Five of these, all alike, carry the standard servos of a desktop robot arm from base to wrist, 10,000 a year. Measured from its middle plane, back face and underside, the servo (case 40.5 x 20 mm, reaching 27 mm below its ears) has its ears seated at 32 mm height with M4 screws at ±24.1 mm and at 10 and 20 mm from the back, its shaft 15 mm from the back and 10.5 mm to either side, and a 4.2 mm pivot shank pressed in below on the shaft's line; the back bolts to horns and other brackets by four M3 on a 14 mm circle, centred at 13.5 mm height in the middle and at 24 mm height 10.5 mm to each side, and at the base the underside takes four M3 at ±10.5 mm, 8 and 22 mm from the back. A fork swings round the shaft's line with 46 mm of clear radius, and the worst loads are 1.44 N m about the shaft and 1.2 N m tipping it.

One part in five places at 10,000 a year pays for a progressive die, so this is 2 mm 5052-H32 sheet, pierced, bent three times and anodised. The wings beside the wall carry it along the strip. The wall's lowest M3 hole ends only 0.9 mm from the floor's bend, which would pull it out of round, so the die pierces that hole after the bend, while the wall still lies flat in the strip.

The wall has a floor bent from its foot and two tabs from its top. The tabs stand 41 mm apart, so the 40.5 mm case slides in from the open side. The part is symmetrical and takes the shaft at either end; both floor positions have the 4.2 mm pivot hole. The wall's 7.6 mm eyes let a horn's centre screw through.

Its farthest corner lies 42.3 mm from the shaft's line, inside the fork's 46 mm.

The tabs are the weak place. Tipping puts 600 N mm on each 8.5 x 2 mm root, or 106 MPa. The screw holes leave less width, and there the clamped servo ear has to share the load, which needs a test.

The model, in OpenSCAD:

```openscad
// Servo bracket. The wall's back lies on y = 0 and the floor's underside on z = 0.

$fn = 96;

SHAFT_OFFSET = 10.5;  // from the middle of the case; also the step between a bracket's hole patterns
EAR_PITCH = 48.2;
EAR_ROW = 10;
HORN_CIRCLE = 14;
SHEET = 2;
M3_HOLE = 3.2;
M4_HOLE = 4.2;
EYE_D = 7.6;
BEND_R = SHEET;  // the least that this alloy takes without cracking
BRACKET_L = 58;
BRACKET_DEPTH = 25.5;
WALL_H = 37;
WALL_W = 36.8;
FLOOR_W = 41.5;
TAB_TOP = 32;
TAB_GAP = 41;
WING_FOOT = 7.5;
SEAT = 15;
LOW_ROW = 13.5;
CORNER_R = 2.5;
HIGH_ROW = LOW_ROW + SHAFT_OFFSET;
CLINCH_D = 4.2;

bend = SHEET + BEND_R;
lap = 0.5;  // how far a bend runs into the flat sheet at either end

// The four holes of a horn pattern.
function ring(eye) = [for (k = [0:3]) eye + HORN_CIRCLE / 2 * [cos(90 * k), sin(90 * k)]];

WALL_EYES = [[0, LOW_ROW], [SHAFT_OFFSET, HIGH_ROW], [-SHAFT_OFFSET, HIGH_ROW]];
WALL_HOLES = [for (eye = WALL_EYES) each ring(eye)];
WING_HOLES = [for (side = [1, -1], z = [LOW_ROW, LOW_ROW + EAR_ROW]) [side * EAR_PITCH / 2, z]];
FLOOR_EYES = [[SHAFT_OFFSET, SEAT], [-SHAFT_OFFSET, SEAT]];
FLOOR_HOLES = [for (eye = FLOOR_EYES) each ring(eye)];
TAB_HOLES = [for (side = [1, -1], row = [1, -1]) [side * EAR_PITCH / 2, SEAT + row * EAR_ROW / 2]];

function xy(p) = [p[0], p[1]];
function unit(v) = v / norm(v);

// The points of an arc in the square corner p, between its neighbours a and b.
function corner_arc(a, p, b, r) =
    let (u = unit(a - p), v = unit(b - p), centre = p + r * (u + v))
    [for (t = [0:360 / $fn:90]) centre - r * (v * cos(t) + u * sin(t))];

// A polygon with square corners, each given as [x, y, radius].
module round_corners(corners) {
    n = len(corners);
    polygon([
        for (i = [0:n - 1])
            let (p = corners[i], a = corners[(i + n - 1) % n], b = corners[(i + 1) % n])
            each (p[2] == 0 ? [xy(p)] : corner_arc(xy(a), xy(p), xy(b), p[2]))
    ]);
}

function both_sides(corners) = concat(
    corners,
    [for (i = [len(corners) - 1:-1:0]) [-corners[i][0], corners[i][1], corners[i][2]]]
);

module holes(points, d) {
    for (p = points) translate(p) circle(d = d);
}

// The section of a sheet with a square bend, its outer faces on the axes.
module bent_section() {
    round_corners([
        [0, 0, bend],
        [bend + lap, 0, 0],
        [bend + lap, SHEET, 0],
        [SHEET, SHEET, BEND_R],
        [SHEET, bend + lap, 0],
        [0, bend + lap, 0]
    ]);
}

// The servo bracket's wall with its wings, which end at top; its foot ends at foot.
module bracket_wall(foot, top) {
    relief = TAB_TOP - SHEET - BEND_R - SHEET / 2;
    difference() {
        round_corners(both_sides([
            [FLOOR_W / 2, foot, 0],
            [FLOOR_W / 2, WING_FOOT, SHEET / 2],
            [BRACKET_L / 2, WING_FOOT, CORNER_R],
            [BRACKET_L / 2, top, 0],
            [TAB_GAP / 2, top, 0],
            [TAB_GAP / 2, relief, SHEET / 2],
            [WALL_W / 2, relief, SHEET / 2],
            [WALL_W / 2, WALL_H, CORNER_R]
        ]));
        holes(WALL_EYES, EYE_D);
        holes(WALL_HOLES, M3_HOLE);
        holes(WING_HOLES, M4_HOLE);
    }
}

// The flange under the servo, from root outward; either middle hole takes the pivot's clinch standoff.
module bracket_floor(root) {
    difference() {
        round_corners(both_sides([
            [FLOOR_W / 2, root, 0],
            [FLOOR_W / 2, BRACKET_DEPTH, CORNER_R]
        ]));
        holes(FLOOR_HOLES, M3_HOLE);
        holes(FLOOR_EYES, CLINCH_D);  // 1 mm wider than their neighbours
    }
}

// The two tabs that take the ears of a standard servo, from root outward.
module bracket_tabs(root) {
    difference() {
        for (side = [0, 1])
            mirror([side, 0])
                round_corners([
                    [TAB_GAP / 2, root, 0],
                    [BRACKET_L / 2, root, 0],
                    [BRACKET_L / 2, BRACKET_DEPTH, CORNER_R],
                    [TAB_GAP / 2, BRACKET_DEPTH, CORNER_R]
                ]);
        holes(TAB_HOLES, M4_HOLE);
    }
}

union() {
    translate([0, SHEET, 0])
        rotate([90, 0, 0])
            linear_extrude(SHEET)
                bracket_wall(bend, TAB_TOP - bend);

    rotate([90, 0, 90])
        linear_extrude(FLOOR_W, center = true)
            bent_section();
    linear_extrude(SHEET)
        bracket_floor(bend);

    for (x = [TAB_GAP / 2, -BRACKET_L / 2])
        translate([x, 0, TAB_TOP])
            rotate([90, 0, 90])
                linear_extrude((BRACKET_L - TAB_GAP) / 2)
                    mirror([0, 1])
                        bent_section();
    translate([0, 0, TAB_TOP - SHEET])
        linear_extrude(SHEET)
            bracket_tabs(bend);
}
```
